Design the bearing carrier at the outer end of a robot's wheel drive. Take the outer face of the planetary reducer as zero, outward positive.

- Reducer: 120 mm outside diameter, with a centring bore of 76 mm, 2.5 mm deep. Eight M6 screws on a 100 mm circle run through it into the motor housing.
- Spindle: carried in two 32006 taper roller bearings (30 × 55 × 17), back to back, with the cups' backs at 26 and 34 mm.
- Shaft seal: 40 × 55 × 7, outside the bearings.
- Spindle flange: its inner face turns at 60 mm.

The tyre's middle plane is at 11 mm. At worst one wheel carries the whole machine and its load, 4.9 kN. In turns the 400 mm tyre scrubs sideways with about 560 N. Expect mud, water and a warm drive. Six per robot, 72 a year.

Everything here is round about one axis, so the nose is turned from 6061-T6 and then drilled.

Both cups seat against a lip 8 mm wide, from 26 to 34 mm, bored to 48 mm. The same 55 mm bore runs on outward and takes the seal, flush with the end at 59 mm. That leaves 1 mm to the turning flange.

The bore is 0.04 mm under the cups' size. Aluminium outgrows steel by about 12 × 10⁻⁶ × 55 × 50 = 0.033 mm when 50 K warmer, which leaves a cup of full size 0.007 mm tight. A cup may be up to 0.016 mm smaller, and is then 0.009 mm loose when warm. That is allowable here: the spindle turns and the load stands still on the cups, so they may even be a sliding fit.

A 2 mm spigot centres the nose in the reducer. The 10 mm flange takes the eight M6 screws. Side scrub bends the joint with 560 N × 0.2 m = 112 N m, or 4 × 112 / (8 × 0.1) = 560 N on the worst screw.

The barrel is 78 mm across: an 11.5 mm wall round the cups, with room left beside the screw heads.

CAD program (CadQuery, mm):

```python
"""Hub nose. z is the axle, outward; the reducer's outer face, the brief's zero, lies at z = 84 (NOSE_Z)."""

import cadquery as cq

FIT = 0.04  # taken off a shaft or spigot that slides or runs in its bore
PRESS = 0.04  # of a bush or taper cup in aluminium, which grows more than they do when warm
LEAD_IN = 0.5
M6_CLEARANCE_D = 6.6
WHEEL_PCD = 100
HUB_BODY_D = 120
NOSE_Z = 84
NOSE_END = 143
NOSE_PILOT_D = 76
NOSE_D = 78
WHEEL_BEARING, WHEEL_BEARING_Z = (30, 55, 17, 13), (110, 118)  # 32006, back to back

bore, (inner, outer) = WHEEL_BEARING[1] - PRESS, WHEEL_BEARING_Z
bore_r = bore / 2
pilot_r = (NOSE_PILOT_D - FIT) / 2
body_r = HUB_BODY_D / 2
nose_r = NOSE_D / 2

nose = (
    cq.Workplane("XZ")
    .polyline([
        (bore_r, NOSE_Z - 2 + LEAD_IN),
        (bore_r + LEAD_IN, NOSE_Z - 2),
        (pilot_r - LEAD_IN, NOSE_Z - 2),
        (pilot_r, NOSE_Z - 2 + LEAD_IN),
        (pilot_r, NOSE_Z),
        (body_r - LEAD_IN, NOSE_Z),
        (body_r, NOSE_Z + LEAD_IN),
        (body_r, NOSE_Z + 10 - 1),
        (body_r - 1, NOSE_Z + 10),
        (nose_r, NOSE_Z + 10),
        (nose_r, NOSE_END - 2),
        (nose_r - 2, NOSE_END),
        (bore_r + 1, NOSE_END),
        (bore_r, NOSE_END - 1),
        (bore_r, outer),
        (48 / 2, outer),
        (48 / 2, inner),
        (bore_r, inner),
    ])
    .close()
    .revolve(360, (0, 0, 0), (0, 1, 0))
)

nose = (
    nose.copyWorkplane(cq.Workplane("XY", origin=(0, 0, NOSE_Z + 10)))
    .polarArray(WHEEL_PCD / 2, 0, 360, 8)
    .hole(M6_CLEARANCE_D)
)

result = nose
```
